The rear end wall of a sealed robot hull, through which two battery packs slide in. Heights z are from the ground, x from the hull's centreline, d inward from the wall's outer face.

- Fits between side plates 386 apart and follows their edge: (d 18, z 82), (0, 100), (0, 358), (40, 430).
- Side plates: M6 screws at (d 46, z 405) and (16, 346 / 230 / 115). Flange sealant closes the seams.
- Deck gasket on z 430: M5 at x ±50 and ±140, d 51. Floor gasket on z 82: M5 at x 0 and ±110, d 24.
- Packs: 160 × 160, corners 8, 10.5 kg, centred on x ±86. They run on cradles whose floor is at z 109.
- Hatch on the outer face: seal outside a 340 × 168 opening centred on z 190; M6 knobs at x ±180, z 130 and 250. The hatch's top edge is at z 281.
- Above it, an M12 × 1.5 vent and an M16 × 1 switch.
- IP67, outdoors. 60 a year.

The wall must hold threads on five sides and stay watertight, so I mill it from solid 6061-T6. Sheet would need welded bosses, and welds could leak.

It is 30 thick. That leaves 14 behind the side screws' axes, and lets the hatch's M6 threads be 16 deep and blind, so they open no path for water.

At z 430 the sloping outer face has already reached d 40, beyond a 30 mm wall. From z 366 up, the wall therefore thickens inward to d 62. This gives the deck gasket a 22 wide land with its M5 threads in the middle.

Each pack gets its own mouth, 161 × 161.5, with its sill at z 109, level with the cradle, so a pack doesn't catch on a step. A 3 mm bevel outside leads it in. An 11 mm web stays between the mouths. Vent and switch go through at z 320, clear of the hatch.

The part in CadQuery (millimetres):

```python
"""Tail: the hull's rear end wall, with a funnel for each pack whose sill is level with the cradle.

The outer face is at y = NOSE_Y = -100 and y runs inward, so d = y + 100; z is from the ground.
The wall is drawn facing forward and turned half round about z into place: the switch, here at x = 100, then stands on the hull's right.
"""

from math import radians, tan
import cadquery as cq

HULL_HALF, WALL = 205, 12
GASKET = 1
INNER_HALF = HULL_HALF - WALL
FLOOR_Z = 75
FLOOR_T = 6
EAVE_Z = 430
SILL_Z = FLOOR_Z + FLOOR_T + GASKET
NOSE_Y = -100
BROW_Z = 358
BROW_ANGLE = 29
CHIN = 18
EAVE_Y = NOSE_Y + (EAVE_Z - BROW_Z) * tan(radians(BROW_ANGLE))
END_T, LEDGE_Y, LEDGE_Z = 30, -38, 366  # the wall's thickness; inner face and underside of its thick top
END_SCREWS = [(-54, 405), (-84, 346), (-84, 230), (-84, 115)]
DECK_SCREW_XS = (-140, -50, 50, 140)
DECK_SCREW_END = -49
FLOOR_SCREW_XS = (-110, 0, 110)
FLOOR_SCREW_END = -76
RIB_H = 25
PACK_X = 86
PACK_W = 160
PACK_H = 160
CRADLE_T = 3
RIB_TOP = FLOOR_Z + FLOOR_T + RIB_H
PACK_Z = RIB_TOP + CRADLE_T
PACK_CORNER = 8
PACK_BEVEL = 3
HATCH_Z = 190
HATCH_KNOBS = [(x * 180, y * 60) for x in (-1, 1) for y in (-1, 1)]
VENT_Z = 320
SWITCH_X = -100
PITCH = {3: 0.5, 4: 0.7, 5: 0.8, 6: 1, 8: 1.25, 10: 1.5, 12: 1.75, 16: 2}
NY = (0, -1, 0)
PZ = (0, 0, 1)
NZ = (0, 0, -1)
SIDES = (-1, 1)


def tapped(m, depth, places):
    """A blind thread, with the tap drill's hole and point under it."""
    pitch = PITCH[m]
    core, floor = round(m - pitch + 0.001, 1) / 2, depth + 2 * pitch
    hole = (
        cq.Workplane("XZ")
        .polyline([(0, 0), (m / 2, 0), (m / 2, -depth), (core, -depth), (core, -floor), (0, -floor - core / tan(radians(59)))])
        .close()
        .revolve(360, (0, 0, 0), (0, 1, 0))
        .val()
    )
    return cq.Workplane("XY").newObject([hole.moved(place) for place in places])


def facing(way, *points):
    """Places whose z points along way: a hole goes in against it, a screw's head stands on it."""
    return [cq.Plane(origin=point, normal=way).location for point in points]


def level(spots, z, way=PZ):
    return facing(way, *[(x, y, z) for x, y in spots])


END_PROFILE = [(NOSE_Y + CHIN, SILL_Z), (NOSE_Y, SILL_Z + CHIN), (NOSE_Y, BROW_Z), (EAVE_Y, EAVE_Z)]


def end_plate():
    """The wall with its side, deck and floor threads, still without mouths."""
    side_screws = [p for s in SIDES for p in facing((s, 0, 0), *[(s * INNER_HALF, y, z) for y, z in END_SCREWS])]
    deck_screws = level([(x, DECK_SCREW_END) for x in DECK_SCREW_XS], EAVE_Z)
    floor_screws = level([(x, FLOOR_SCREW_END) for x in FLOOR_SCREW_XS], SILL_Z, NZ)
    return (
        cq.Workplane("YZ")
        .polyline(END_PROFILE + [(LEDGE_Y, EAVE_Z), (LEDGE_Y, LEDGE_Z), (NOSE_Y + END_T, LEDGE_Z), (NOSE_Y + END_T, SILL_Z)])
        .close()
        .extrude(INNER_HALF, both=True)
        .cut(tapped(6, 16, side_screws))
        .cut(tapped(5, 14, deck_screws + floor_screws))
    )


front = cq.Workplane("XZ", origin=(0, NOSE_Y, 0))

mouths = (
    front.pushPoints([(s * PACK_X, PACK_Z + (PACK_H + 1.5) / 2) for s in SIDES])
    .rect(PACK_W + 1, PACK_H + 1.5)
    .extrude(-END_T)
    .edges("|Y")
    .fillet(PACK_CORNER - 0.5)
)
tail = end_plate().cut(mouths)
rims = [edge for mouth in tail.faces("<Y").val().innerWires() for edge in mouth.Edges()]
tail = tail.newObject(rims).chamfer(PACK_BEVEL)

tail = (
    tail.cut(tapped(6, 16, facing(NY, *[(x, NOSE_Y, HATCH_Z + z) for x, z in HATCH_KNOBS])))
    .cut(front.moveTo(0, VENT_Z).circle(12 / 2).extrude(-END_T))
    .cut(front.moveTo(-SWITCH_X, VENT_Z).circle(16 / 2).extrude(-END_T))
)

result = tail
```
